The electronics cabinet of a greenhouse robot has a removable front shell that closes against a fixed back panel. The joint between them must keep out drips and dust. Measure from the deck, at the cabinet's middle.

- The shell's outside is 540 mm wide at the deck, and both walls lean in by 2.6°. Its roof is at 625 mm.
- The shell's sealing rim is a flat band along walls and roof, from 1.6 to 25.6 mm inside that outline.
- Rim and panel are held 2 mm apart by eight spacers of 8 mm diameter: at heights of 310, 450 and 590 mm, 242, 236 and 230 mm from the middle, and at 611.5 mm, 125 mm from it.
- Another cover shelters the joint up to 275 mm.
- A fan in the panel blows filtered air into the cabinet. It leaves at the bottom, under that cover; the panel's lower edge is 7 mm above the deck.
- The shell comes off for service, and the seal must stay on it.
- 30 a year.

Only the joint above 275 mm sees water, so the seal is an arch: up one wall, across under the roof, and down the other, with its ends at 255 mm for 20 mm of overlap. Below them the joint stays open by 2 mm. While the fan runs, its air blows out there and under the panel, and keeps dust out; with the fan off, only the other cover holds dust back.

I cut it in one piece by laser from 3 mm self-adhesive closed-cell EPDM foam. Open cells would soak up the drips, and PVC or chloroprene foam gives off hydrogen chloride under the laser. One piece has no joints at the upper corners, where drips from the roof would find them, and the adhesive keeps it on the rim when the shell comes off.

The spacers set the gap at 2 mm, so the foam is squeezed by a third however hard the screws are tightened. Eight 8 mm holes let the spacers stand on the rim itself. The band is 20 mm wide and starts 3.5 mm inside the outline, which keeps it about 2 mm from both edges of the rim.

The part in CadQuery (millimetres):

```python
"""Cabinet gasket, lying flat: y is the height above the deck, and the face at z = 0 sticks to the rim."""

import math
import cadquery as cq

SIDES = (-1, 1)  # left, right
SKIN_T = 1.5
CABINET_W = 540
CABINET_H = 625
SIDE_LEAN = 2.6
RIM_W = 24
RIM_GASKET_LOW = 255
COVER_BOLT_UPS = (310, 450, 590)
COVER_BOLT_X = 125
HATCH_FOAM = 3
HATCH_SPACER_D = 8


def tan(degrees):
    return math.tan(math.radians(degrees))


def wall_x(width, height):
    """How far from the middle a leaning side wall's outer face lies at a height."""
    return width / 2 - height * tan(SIDE_LEAN)


COVER_BOLT_IN = SKIN_T + RIM_W / 2
COVER_BOLTS = [(s * x, up) for s in SIDES for x, up in [(round(wall_x(CABINET_W, up) - COVER_BOLT_IN), up) for up in COVER_BOLT_UPS] + [(COVER_BOLT_X, CABINET_H - COVER_BOLT_IN)]]


def cabinet_outline(inset, low):
    """The cabinet seen from behind, inset from its walls and its roof."""
    high = CABINET_H - inset
    x_low = wall_x(CABINET_W, low) - inset
    x_high = wall_x(CABINET_W, high) - inset
    return cq.Workplane("XY").polyline([(-x_low, low), (x_low, low), (x_high, high), (-x_high, high)]).close()


def portal(inset, width, low, thickness):
    """A band along both walls and the roof."""
    opening = cabinet_outline(inset + width, 0).extrude(thickness).edges("|Z and >Y").fillet(8)
    return cabinet_outline(inset, low).extrude(thickness).cut(opening)


gasket = (
    portal(SKIN_T + 2, RIM_W - 4, RIM_GASKET_LOW, HATCH_FOAM)
    .faces(">Z")
    .workplane(origin=(0, 0, HATCH_FOAM))
    .pushPoints(COVER_BOLTS)
    .hole(HATCH_SPACER_D)
)

result = gasket
```
